Glue at up to 0.6 MPa enters this part of a needle valve from the side and leaves downward. Heights count on the needle's axis, from the lower end of the collar of the Luer adapter that is screwed into the nozzle; the nozzle itself begins at 9.

- Nozzle, from below: shoulder at 37, thread M12 × 1; its nose ends at 45.4 and presses a face seal against this part.
- Needle: 2.97, slides 0.5. An O-ring 3 × 1.5 must seal it above the glue.
- Air cylinder, on top: shoulder at 72, spigot 9.96 down to 64, with cone dimples left and right at 67.7. It must come off for cleaning and return at the same angle.
- Needle guide: flange 8 × 0.9 under the spigot, nose 5.5 × 1 below that.
- Glue elbow, left: M6, 4 long, at 52.
- Mount behind, 11 from the axis: M3 threads ±6 across at 60; 3 mm pins 4 proud at −6, 42 and 6, 68.

Solvents are used. 300 a year.

The seals of nozzle and needle lie on one axis, so their bores are cut on a lathe from both ends of a piece of flat bar, 20 × 22 × 35. Stainless 303 stands glue and solvent and machines well; it is passivated.

From below come the M12 thread, a flat floor at 45.5 for the nozzle's seal, and a 4.2 glue chamber. A 3.2 bore lets the needle through. From above, a 10 mm bore to 63 centres the spigot. Under it, a cone of about 20 degrees leads the O-ring into a straight gland, 5.6 wide and 2 deep. The guide's nose fills the cone and backs the seal.

Two M4 threads at 67.5 take cone-point screws. They sit 0.2 below the spigot's dimples, so tightening them pulls the cylinder down and sets its angle.

The mounting screws pass at height 60, just under the 10 mm bore's floor, with sunk heads. Blind holes behind take the pins, so the valve returns to its place.

CAD program (FreeCAD, mm):

```python
"""Fluid block."""

import FreeCAD as App
import Part
from FreeCAD import Vector

PITCH = {2.5: 0.45, 3: 0.5, 4: 0.7, 5: 0.8, 6: 1, 8: 1.25, 10: 1.5, 12: 1, 14: 1, 6.35: 0.907, 9.728: 0.907, 13.157: 1.337}  # M12 and M14 are fine threads
G18, G14, UNF = 9.728, 13.157, 6.35  # ISO 228 pipe threads G1/8 and G1/4; 1/4-28 UNF
CORE = {**{d: round(d - p, 2) for d, p in PITCH.items()}, 8: 6.8, UNF: 5.5, G18: 8.8, G14: 11.8}  # tap drills
CLEAR = {3: 3.4, 4: 4.5, 5: 5.5, 6: 6.6, 8: 9}
SINK = {3: 6, 4: 8, 5: 9.5, 6: 11}  # counterbores for ISO 4762 heads
DOWEL = {3: (10, 6), 4: (10, 6), 5: (16, 10)}  # ISO 8734 pins: length, and how deep they are pressed in
SLIP = 0.03
REAM = 0.2
DOWN = Vector(0, 0, -1)
LEFT = Vector(-1, 0, 0)
BACK = Vector(0, 1, 0)
FRONT = Vector(0, -1, 0)
BOTH = (-1, 1)
NOZZLE_BORE = 4.2
PORT_THREAD = 12
PORT_TAPPED = 44
PORT_FLOOR = 45.5
FLUID, FLUID_Z, FLUID_PORT_Z, FLUID_SCREWS = (20, 22, 35), 37, 52, [(s * 6, 60) for s in BOTH]
FLUID_DOWELS = [(-6, 42), (6, 68)]
BODY_Z = FLUID_Z + FLUID[2]
PILOT_D = 10
PILOT_Z = 63
LOCK_Z = 67.5
GLAND_D = 5.6
GLAND_H = 2
GLAND_LEAD = (6.3, 1)


def drilled(part, point, way, d, depth):
    """Drills into the face at point that looks along way."""
    return part.cut(Part.makeCylinder(d / 2, depth, point, -way))


def counterbored(part, point, way, d, sink, depth):
    part = drilled(part, point, way, CLEAR[d], depth)
    return drilled(part, point, way, SINK[d], sink)


def reamed(part, point, way, d, depth):
    """A blind reamed hole; its pilot drill runs 0.5 deeper."""
    part = drilled(part, point, way, d, depth)
    return drilled(part, point, way, round(d - REAM, 1), depth + 0.5)


def dowel_socket(part, point, way, d):
    """It takes the end of a dowel that stands in the other piece."""
    return reamed(part, point, way, d + SLIP, DOWEL[d][0] - DOWEL[d][1] + 0.5)


def turned(points):
    """Revolves corners (diameter, z) about z."""
    corners = [Vector(d / 2, 0, z) for d, z in points]
    face = Part.Face(Part.makePolygon(corners + corners[:1]))
    return face.revolve(Vector(0, 0, 0), Vector(0, 0, 1), 360)


PILOT_PROFILE = [(PILOT_D + 1, BODY_Z), (PILOT_D, BODY_Z - 0.5), (PILOT_D, PILOT_Z)]
GLAND_PROFILE = [(GLAND_LEAD[0], PILOT_Z), (GLAND_D, PILOT_Z - GLAND_LEAD[1]), (GLAND_D, PILOT_Z - GLAND_LEAD[1] - GLAND_H)]
GLAND_FLOOR = GLAND_PROFILE[-1][1]


def make_fluid_block():
    width, deep, height = FLUID
    part = Part.makeBox(width, deep, height, Vector(-width / 2, -deep / 2, FLUID_Z))

    port = Vector(0, 0, FLUID_Z)
    part = drilled(part, port, DOWN, PORT_THREAD, PORT_TAPPED - FLUID_Z)
    part = drilled(part, port, DOWN, CORE[PORT_THREAD], PORT_FLOOR - FLUID_Z)
    part = drilled(part, port, DOWN, NOZZLE_BORE, FLUID_PORT_Z - FLUID_Z + 5)
    part = drilled(part, port, DOWN, 3.2, height)

    part = part.cut(turned([(0, BODY_Z), *PILOT_PROFILE, *GLAND_PROFILE, (0, GLAND_FLOOR)]))

    inlet = Vector(-width / 2, 0, FLUID_PORT_Z)
    part = drilled(part, inlet, LEFT, 6, 5)
    part = drilled(part, inlet, LEFT, CORE[6], 7)
    part = drilled(part, inlet, LEFT, 3.5, width / 2)

    part = drilled(part, Vector(-width / 2, 0, LOCK_Z), LEFT, 4, width)

    for x, z in FLUID_SCREWS:
        part = counterbored(part, Vector(x, -deep / 2, z), FRONT, 3, 3.5, deep)
    for x, z in FLUID_DOWELS:
        part = dowel_socket(part, Vector(x, deep / 2, z), BACK, 3)
    return part.removeSplitter()


result = make_fluid_block()
Part.show(result)
```
